The hub carries the bristles of a robot's side brush and turns them at 125 rpm while the robot moves at 0.24 m/s. Heights are from the floor.

The drive ends in a hexagon 5.5 mm across flats, from a shoulder at 21.5 down to 17.2, with a hole for a 2.6 mm tapping screw from below. Above the hub is a conical recess in the belly: 58 mm across at 16, narrowing to 28 at 21.8.

The bristle tufts are bought. Each is 62 mm long, with a fused round root of 3.6 mm that may be buried for 12. At the tip it fans out to 6.6 mm high. The tips must sweep a radius of 73.5 mm and press on the floor. Torque is 0.05 N m, and 0.2 in a jam. Owners unscrew the brush to remove hair. 200,000 a year.

The tufts must start inside the recess and end on the floor, so the hub has sloping arms. They droop 17 degrees from a height of 18.3 mm. Left straight, the lowest bristles would end 4 mm under the floor, and that is what presses them down. The arms end 24 mm from the axis, still about 1 mm clear of the recess's cone.

I use three arms. A tuft then passes every 240 / (3 x 125 / 60) = 38 mm of travel, where two would leave 58.

The hub is PA6, tough enough for knocks against furniture legs, and is moulded straight over the tuft roots. Each root is buried 12 mm in a 6 mm arm, with 1.2 mm of nylon around it.

A hexagonal socket takes the torque, so the screw only holds the hub on. Its head sits in a recess from below. A ring-shaped hollow between socket and outer wall leaves walls of about 1.5 to 2.5 mm, so that the thick middle doesn't sink.

CAD program (FreeCAD, mm):

```python
"""Brush hub."""

import FreeCAD as App
import Part
from FreeCAD import Vector
from math import cos, radians, sin, tan

RIB_DRAFT = 0.6
CLEAR = 2.9
POST_BORE = 5.4
BRUSH_ARMS = 3
ARM_ROOT, ARM_Z, ARM_DROOP, ARM_L, ARM_D, TUFT_D, TUFT_IN = 9, 18.3, 17, 16, 6, 3.6, 12
HUB_LOW = 13.5
HUB_SCREW_Z = HUB_LOW + 2.2
BRUSH_HEX = 5.5
BRUSH_SHAFT_END = 17.2
BRUSH_SHOULDER = 21.5


def lean(height, draft):
    return height * tan(radians(draft))


def brush_arm(k):
    """Along one arm of a brush hub, from its root."""
    turn = App.Placement(Vector(0, 0, 0), App.Rotation(Vector(0, 0, 1), k * 360 / BRUSH_ARMS))
    root = App.Placement(Vector(ARM_ROOT, 0, ARM_Z), App.Rotation(Vector(0, 1, 0), 90 + ARM_DROOP))
    return turn * root


def hexagon(across, z):
    r = across / 2 / cos(radians(30))
    corners = [Vector(r * cos(radians(60 * i)), r * sin(radians(60 * i)), z) for i in range(6)]
    return Part.makePolygon(corners + corners[:1])


def rod(d, z0, z1, at):
    """A cylinder from z0 to z1 along a placement."""
    return Part.makeCylinder(d / 2, z1 - z0, Vector(0, 0, z0)).transformed(at.toMatrix())


arms = [brush_arm(k) for k in range(BRUSH_ARMS)]

# The arms end on a cylinder about z, its seam turned to lie between two arms
reach = Part.makeCylinder(ARM_ROOT + ARM_L * cos(radians(ARM_DROOP)), BRUSH_SHOULDER)
reach = reach.rotated(Vector(0, 0, 0), Vector(0, 0, 1), 180)
rods = [rod(ARM_D, 0.5, ARM_L + 1, at).common(reach) for at in arms]

# Hub, widest at the height of the arms, with a rounded lower edge
lower = Part.makeCone(9.6, 11, ARM_Z - HUB_LOW, Vector(0, 0, HUB_LOW))
rim = [e for e in lower.Edges if abs(e.BoundBox.ZMax - HUB_LOW) < 0.01]
lower = lower.makeFillet(2, rim)
upper = Part.makeCone(11, 10.8, BRUSH_SHOULDER - 0.3 - ARM_Z, Vector(0, 0, ARM_Z))
body = lower.fuse(upper).multiFuse(rods).removeSplitter()

# Ring-shaped recess in the top
floor = HUB_LOW + 1.8
recess = Part.makeCone(8.4, 9, BRUSH_SHOULDER - floor, Vector(0, 0, floor))
recess = recess.cut(Part.makeCone(4.9, 4.7, BRUSH_SHOULDER - floor, Vector(0, 0, floor)))
body = body.cut(recess)

# Hexagonal socket, narrowing downwards
across = BRUSH_HEX + 0.15
socket = Part.makeLoft([
    hexagon(across - 2 * lean(BRUSH_SHOULDER - BRUSH_SHAFT_END, RIB_DRAFT), BRUSH_SHAFT_END),
    hexagon(across, BRUSH_SHOULDER),
], True, True)
body = body.cut(socket)

# Post bore and screw hole
body = body.cut(Part.makeCylinder(POST_BORE / 2, HUB_SCREW_Z - HUB_LOW, Vector(0, 0, HUB_LOW)))
body = body.cut(Part.makeCylinder(CLEAR / 2, BRUSH_SHAFT_END - HUB_SCREW_Z, Vector(0, 0, HUB_SCREW_Z)))

# Tuft holes
for at in arms:
    body = body.cut(rod(TUFT_D, ARM_L - TUFT_IN, ARM_L + 1, at))

result = body
Part.show(result)
```
